The knife drive of our meat slicer sits in a folded, open-topped box, and the box's outer end is still open. Close it, so that fat and fingers stay out and the two side walls are tied together.

From the inner face of the box's floor: the walls stand 87.6 mm apart inside. Their end edges rise 38 mm; above that the walls run on outward. The inside bend between floor and wall has a 3 mm radius. The box is 3 mm stainless steel 304.

A crosspiece of the drive slides lengthwise above and passes right over this end when the slice thickness is set. Its underside is 37 mm above the floor, and it must never touch. The closure may not stick out beyond the end of the box.

It carries no working load, only knocks in cleaning. One per machine, 150 machines a year.

With no load to carry, a flat plate is enough. I take 2 mm stainless 304, the same steel as the box, so it welds to it without trouble and stands the same washing. Laser cutting gives the whole outline, and there is nothing to fold or drill.

The plate is 87.6 mm wide and stands between the walls, flush with the end of the box. Welded to floor and walls, it holds them at their distance. Its corners have a 3 mm radius, so the lower two sit down into the box's bends instead of riding on them.

The height is set by the crosspiece that slides over it. At 35 mm the plate ends 2 mm below that crosspiece and 3 mm below the point where the walls run on outward. A plate that filled the whole 38 mm would be struck when the thickness is set.

The model, in FreeCAD:

```python
"""Head box end. The origin lies at the centre of the knife's blade, not on the box:
the inner face of the box's floor is at z = -62, and the box's outer end is at y = -162 and faces -y."""

import FreeCAD as App
import Part
from FreeCAD import Vector

COVER_X = 48
COVER_T = 1.2
BOX_X, BOX_T, BOX_FLOOR, BOX_START = COVER_X - COVER_T, 3, -65, -162
BOX_IN = BOX_X - BOX_T

t = 2

part = Part.makeBox(2 * BOX_IN, t, -27 - (BOX_FLOOR + BOX_T), Vector(-BOX_IN, BOX_START, BOX_FLOOR + BOX_T))
corners = [e for e in part.Edges if e.BoundBox.YLength > t / 2]
part = part.makeFillet(BOX_T, corners)

result = part
Part.show(result)
```
